Design the piece that joins a hand lever to its shaft on a grinding machine's speed control, in a damp, gritty shop; 20 are needed a year. Lever and shaft cross at right angles, and all sizes run from that crossing: the shaft is 20.04 mm thick from 12 mm behind to 24 mm in front, a 16.03 mm lever tube starts at radius 58, and the hand pushes its ball at radius 203 with about 30 N. An 8 mm latch rod inside the tube ends at radius 36 on a 7.6 mm spring, 19 mm long, and moves a 4 mm cross pin from radius 44 to 39, out of a notched quadrant whose back lies 13 mm in front and spans radius 42 to 64, while a fixed floor lies 12.2 mm behind.

Two barrels cross here, so I cast them in one piece in sand. The mould parts through both axes, so round sides need no draft; the ends are faced. Both seats are press fits that stretch the iron, and the wall round the tube is only 3.5 mm, so I chose ductile iron.

- **Shaft:** a 20 mm bore grips it over 34 mm. The hub is 42 mm across, and steps down to 32 mm where it passes inside the quadrant.
- **Tube:** the socket is 23 mm across and takes 25 mm of tube. The hand bends it with 30 x (203 - 58) = 4,350 N mm, or about 5 N/mm².
- **Latch:** an 8.2 mm bore stops at radius 17. Its floor carries the spring and leaves 7 mm of iron to the shaft's bore. A slot of 4.2 x 9.2 mm, open only to the front, gives the pin its 5 mm of travel.

The socket passes 1.5 mm behind the quadrant.

The part in FreeCAD (millimetres):

```python
"""Lever hub."""

from math import sin, tan
import FreeCAD as App
import Part
from FreeCAD import Vector

X, Y, Z = Vector(1, 0, 0), Vector(0, 1, 0), Vector(0, 0, 1)
QUADRANT_R = (42, 64)
LATCH_PIN_R, LATCH_TRAVEL = QUADRANT_R[0] + 2, 5
SOCKET = (58, 83)


def corner(before, point, after, r):
    """The arc of radius r that rounds the corner at point."""
    a, b = (before - point).normalize(), (after - point).normalize()
    half = a.getAngle(b) / 2
    return Part.Arc(point + a * (r / tan(half)), point + (a + b).normalize() * (r / sin(half) - r), point + b * (r / tan(half)))


def lever_hub_casting():
    """Parted through the axes of hub and socket; the ends are cones, for draft."""
    bottom, low = Vector(0, 0, -17.5), Vector(21, 0, -14)
    rim, neck = Vector(21, 0, 12), Vector(16, 0, 13)
    high, top = Vector(16, 0, 24), Vector(0, 0, 27)
    rim_arc = corner(low, rim, neck, 2)
    neck_arc = corner(rim, neck, high, 2)
    profile = Part.Wire([
        Part.makeLine(bottom, low),
        Part.makeLine(low, rim_arc.StartPoint),
        rim_arc.toShape(),
        Part.makeLine(rim_arc.EndPoint, neck_arc.StartPoint),
        neck_arc.toShape(),
        Part.makeLine(neck_arc.EndPoint, high),
        Part.makeLine(high, top),
        Part.makeLine(top, bottom),
    ])
    hub = Part.Face(profile).revolve(Vector(), Z, 360)

    profile = Part.makePolygon([
        Vector(0, 0, 0),
        Vector(-11.5, 0, 0),
        Vector(-11.5, SOCKET[1] + 2, 0),
        Vector(0, SOCKET[1] + 4.5, 0),
        Vector(0, 0, 0),
    ])
    socket = Part.Face(profile).revolve(Vector(), Y, 360)

    casting = hub.fuse(socket)
    # the inside corner where the socket meets the hub
    joint = [e for e in casting.Edges if e.BoundBox.YMin > 15 and e.BoundBox.YMax < 25]
    return casting.makeFillet(1.5, joint)


part = lever_hub_casting()
part = part.common(Part.makeBox(60, SOCKET[1] + 30, 34, Vector(-30, -30, -12)))
part = part.cut(Part.makeCylinder(10, 34, Vector(0, 0, -12), Z))
part = part.cut(Part.makeCylinder(4.1, 70, Vector(0, 17, 0), Y))
part = part.cut(Part.makeCylinder(8, 30, Vector(0, SOCKET[0], 0), Y))

slot = Part.makeBox(4.2, LATCH_TRAVEL + 4.2, 13, Vector(-2.1, LATCH_PIN_R - LATCH_TRAVEL - 2.1, 0))
slot = slot.makeFillet(2, [e for e in slot.Edges if e.BoundBox.ZLength > 1])
part = part.cut(slot)

result = part
Part.show(result)
```
